To change a transformer's output voltage, the fitter joins two neighbouring screw terminals with a loose link. Two go with each unit, 40,000 a year.

Datum: the line through both screws, on the terminals' top face. The screws are No. 8 (4.17 mm), 13.5 mm apart, and are only loosened: their 10 mm square washers lift 3.6 mm, and a 12 AWG wire must go under as well. The bays are 10.9 mm wide at the narrowest. A plastic wall, up to 2.6 mm thick, stands between them and ends 12.8 mm out from the screws. Past its end there is free space to 14.6 mm out, from 1.9 mm above the datum to 4.7 mm below. The terminals themselves bend down there and reach 13.1 mm out. Behind the screws, 6.7 mm is free. The current is 1.04 A.

The link has to pass round the end of the wall, so it is an angle: two flat forks under the washers, and a bridge turned down outside the terminals.

It is stamped from 0.8 mm brass C260 and tinned. That thickness leaves most of the washer's lift for the wire. The forks are 9.5 mm wide, to enter the bays, and their 5.8 mm openings slide round the 4.17 mm screws without removing them.

The link is 18 mm long. With its bridge against the terminals, 13.1 to 13.9 mm out, the fork tips still reach 4.1 mm behind the screws. A 4 mm gap for the wall runs between the forks and on through the bend, leaving a bridge 2.3 mm high. At 1.04 / (2.3 x 0.8) = 0.6 A/mm² it stays cool. The inside bend radius is 1 mm.

The model, in CadQuery:

```python
"""Link, drawn upside down: z = 0 is the forks' upper face in use, y = 0 their tips.

With the bridge against the terminals, the screws stand at y = 4.1 and the terminals' top face is at z = 0.8.
"""

import cadquery as cq

CORNER_R = 0.5
PITCH = 13.5
LINK_T, LINK_R, LINK_L, LINK_H = 0.8, 1, 18, 4.8
FORK_W, FORK_L, FORK_GAP, FORK_DEPTH = 9.5, 12.5, 5.8, 9.5
BRIDGE_W, BRIDGE_H = 15.4, 2.3
UPWARD = (True, False)

bend = LINK_R + LINK_T
forks = cq.Workplane("XY").rect(PITCH + FORK_W, FORK_L, centered=UPWARD).extrude(LINK_H)
slots = (
    cq.Workplane("XY")
    .rarray(PITCH, 1, 2, 1)
    .slot2D(2 * FORK_DEPTH, FORK_GAP, 90)
    .extrude(LINK_H)
)
link = (
    cq.Workplane("XY")
    .rect(BRIDGE_W, LINK_L, centered=UPWARD)
    .extrude(LINK_H)
    .union(forks)
    .edges("|Z and (not <Y) and (not >Y)")
    .fillet(CORNER_R)
    .cut(slots)
)

# Seen from the side it is an angle, the bridge bent up
angle = (
    cq.Workplane("YZ")
    .moveTo(0, 0)
    .lineTo(LINK_L - bend, 0)
    .tangentArcPoint((LINK_L, bend), relative=False)
    .lineTo(LINK_L, LINK_H)
    .lineTo(LINK_L - LINK_T, LINK_H)
    .lineTo(LINK_L - LINK_T, bend)
    .tangentArcPoint((LINK_L - bend, LINK_T), relative=False)
    .lineTo(0, LINK_T)
    .close()
    .extrude(PITCH, both=True)
)

# The gap for the barrier runs through the bend
gap = (
    cq.Workplane("XZ")
    .rect(PITCH - FORK_W, 2 * (LINK_H - BRIDGE_H))
    .extrude(-LINK_L)
    .edges("|Y")
    .fillet(CORNER_R)
)

result = link.intersect(angle).cut(gap)
```
